A mobile robot senses the way ahead through the middle of its front. Datum: the panel's outer face, y rearward; z = 0 at the silver band's lower edge.

- Chassis plate: top at z = 18, front edge at y = 15; M4 threads at x ±112, y = 31.
- Band: 1.9 mm sheet, flush with the panel, z 0–98, ends at x ±128.5 and needs backing.
- Deck above: notch 245 wide, up to z = 105.5, to be filled.
- Laser scanner: centre at y = 53, needs 120° of view through a pane 256 × 39.7 × 2, centred at z = 43, mounted flush.
- Four sonars, 19.7 × 15.7 and 18 long, pitch 61, z = 87, glued in facing forward.
- A light strip 256 × 32 is glued on the front from z = −14.
- Painted to match the band; 30 a year.

The panel combines a pane seat, four sensor sleeves and feet, so I print it in PA12 powder as one piece, then smooth and paint it.

The plate is 5 mm thick and 256 mm wide, which leaves 0.5 mm to each band end. Its top narrows to 244 mm and rises to z = 105 in the deck's notch.

The pane lies in a recess 2 mm deep and 40 mm high. Behind it the opening is 236 × 32 mm, so a ledge 4 mm high above and below takes the glue. From the scanner's centre the opening's edge is at atan(118/51) = 66.6°, a view of 133°.

Each sonar sits in a 20 × 16 mm sleeve with 2 mm walls, 14 mm deep, which keeps it square to the front.

Two feet, 6 mm thick, stand on the chassis plate, each braced by a rib 4 mm wide. Beside them, lugs reach 11.5 mm behind the band's ends and keep its outer face flush.

CAD program (build123d, mm):

```python
"""Front panel."""

from dataclasses import dataclass
from build123d import *

Y = Vector(0, 1, 0)
Z = Vector(0, 0, 1)
SIDES = (1, -1)
CLEARANCE = {3: 3.4, 4: 4.5, 5: 5.5, 6: 6.6, 8: 9}
DRILL_POINT = 0.3  # length of a 118 degree point, in diameters


@dataclass(frozen=True)
class Holes:
    """Like holes. Each spot is a mouth, with its z pointing out of the material."""

    spots: list
    d: float
    depth: float
    tap: int = 0
    thread: float = 0
    sink: float = 0
    head: tuple = ()
    reamed: bool = False

    @property
    def seats(self):
        """Where the screws' heads bear."""
        return [spot * Pos(0, 0, -self.head[1]) if self.head else spot for spot in self.spots]


def facing(way, points):
    return [Plane(point, z_dir=way).location for point in points]


def plan(points, z, way=Z):
    return facing(way, [(x, y, z) for x, y in points])


def mirrored(points):
    """Each point, and its twin across x = 0."""
    return [(side * x, *rest) for x, *rest in points for side in SIDES]


def clear(spots, m, wall):
    return Holes(spots, CLEARANCE[m], wall + 0.5)


def outline(points):
    """A sketch through points (x, y), or (x, y, corner radius)."""
    with BuildSketch() as sketch:
        Polygon(*[tuple(p[:2]) for p in points], align=None)
        for x, y, radius in (p for p in points if len(p) == 3):
            fillet(sketch.vertices().sort_by_distance((x, y, 0))[0], radius)
    return sketch.sketch


def symmetric(points):
    """The whole outline, from its half at +x."""
    return [*points, *[(-x, *rest) for x, *rest in reversed(points)]]


def drill(*patterns):
    """Cuts holes in the part that is being built. Threads are plain, at the major diameter."""
    for holes in patterns:
        r = holes.d / 2
        wall = [(r, -holes.depth), (0, -holes.depth - DRILL_POINT * holes.d)]
        if holes.tap:
            wall = [(holes.tap / 2, 0), (holes.tap / 2, -holes.thread), (r, -holes.thread), *wall]
        elif holes.sink:
            wall = [(holes.sink / 2, 0), (r, r - holes.sink / 2), *wall]
        elif holes.head:
            wall = [(holes.head[0] / 2, 0), (holes.head[0] / 2, -holes.head[1]), (r, -holes.head[1]), *wall]
        else:
            wall = [(r, 0), *wall]
        tool = Solid.revolve(Face(Wire.make_polygon([(x, 0, z) for x, z in [(0, 0), *wall]])), 360, Axis.Z)
        with Locations(*holes.spots):
            add(tool, mode=Mode.SUBTRACT)


def block(x, y, z, mode=Mode.ADD):
    """A box between two values of each of x, y and z, in the part that is being built."""
    spans = [sorted(span) for span in (x, y, z)]
    with Locations(tuple(low for low, high in spans)):
        Box(*(high - low for low, high in spans), align=Align.MIN, mode=mode)


BAND_Z = 232
DECK_Z = 330
BAND_T = 1.9
PANEL_W, PANEL_T, PANEL_TOP, PANEL_LIP_W = 256, 5, 337, 244
WINDOW_Z, WINDOW_H, WINDOW_T = 255, 40, 2
SONAR_Z, SONAR_PITCH, SONAR_W, SONAR_H, SONAR_L = 319, 61, 20, 16, 14
CHASSIS_TOP = 250
PANEL_FOOT, PANEL_FOOT_T, PANEL_SCREW = 40, 6, (112, 31)
PANEL_HOLES = clear(plan(mirrored([PANEL_SCREW]), CHASSIS_TOP - BAND_Z + PANEL_FOOT_T), 4, PANEL_FOOT_T)
FRONT_SONARS = [(k - 1.5) * SONAR_PITCH for k in range(4)]


def end_panel(sonars):
    """The band's middle, with its outer face on y = 0, its feet and the sonars' sleeves."""
    foot_z, height = CHASSIS_TOP - BAND_Z, DECK_Z - BAND_Z
    shape = symmetric([(PANEL_W / 2, 0), (PANEL_W / 2, height), (PANEL_LIP_W / 2, height), (PANEL_LIP_W / 2, PANEL_TOP - BAND_Z, 2)])
    with BuildPart() as panel:
        extrude(Plane.XZ * outline(shape), amount=PANEL_T, dir=Y)
        for side in SIDES:
            block((side * (PANEL_W / 2 - 6), side * (PANEL_W / 2 + 12)), (BAND_T, PANEL_T + 4), (foot_z, height - 2))  # backs the band's end
            block((side * (PANEL_SCREW[0] - 12), side * (PANEL_W / 2 - 2)), (PANEL_T, PANEL_FOOT), (foot_z, foot_z + PANEL_FOOT_T))
            rib = outline([(PANEL_T, foot_z), (PANEL_FOOT, foot_z), (PANEL_FOOT, foot_z + PANEL_FOOT_T), (PANEL_T, height - 20)])
            extrude(Plane.YZ.offset(side * (PANEL_W / 2 - 4)) * rib, amount=2, both=True)
        with BuildSketch(Plane.XZ):
            with Locations(*[(x, SONAR_Z - BAND_Z) for x in sonars]):
                Rectangle(SONAR_W + 4, SONAR_H + 4)
        extrude(amount=-SONAR_L)
        with BuildSketch(Plane.XZ):
            with Locations(*[(x, SONAR_Z - BAND_Z) for x in sonars]):
                Rectangle(SONAR_W, SONAR_H)
        extrude(amount=-SONAR_L, mode=Mode.SUBTRACT)
        drill(PANEL_HOLES)
    return panel.part


low = WINDOW_Z - BAND_Z
with BuildPart() as panel:
    add(end_panel(FRONT_SONARS))
    block((-PANEL_W / 2, PANEL_W / 2), (0, WINDOW_T), (low, low + WINDOW_H), Mode.SUBTRACT)
    with BuildSketch(Plane.XZ):
        with Locations((0, low + WINDOW_H / 2)):
            RectangleRounded(PANEL_W - 20, WINDOW_H - 8, 3)
    extrude(amount=-PANEL_T, mode=Mode.SUBTRACT)

result = panel.part
```
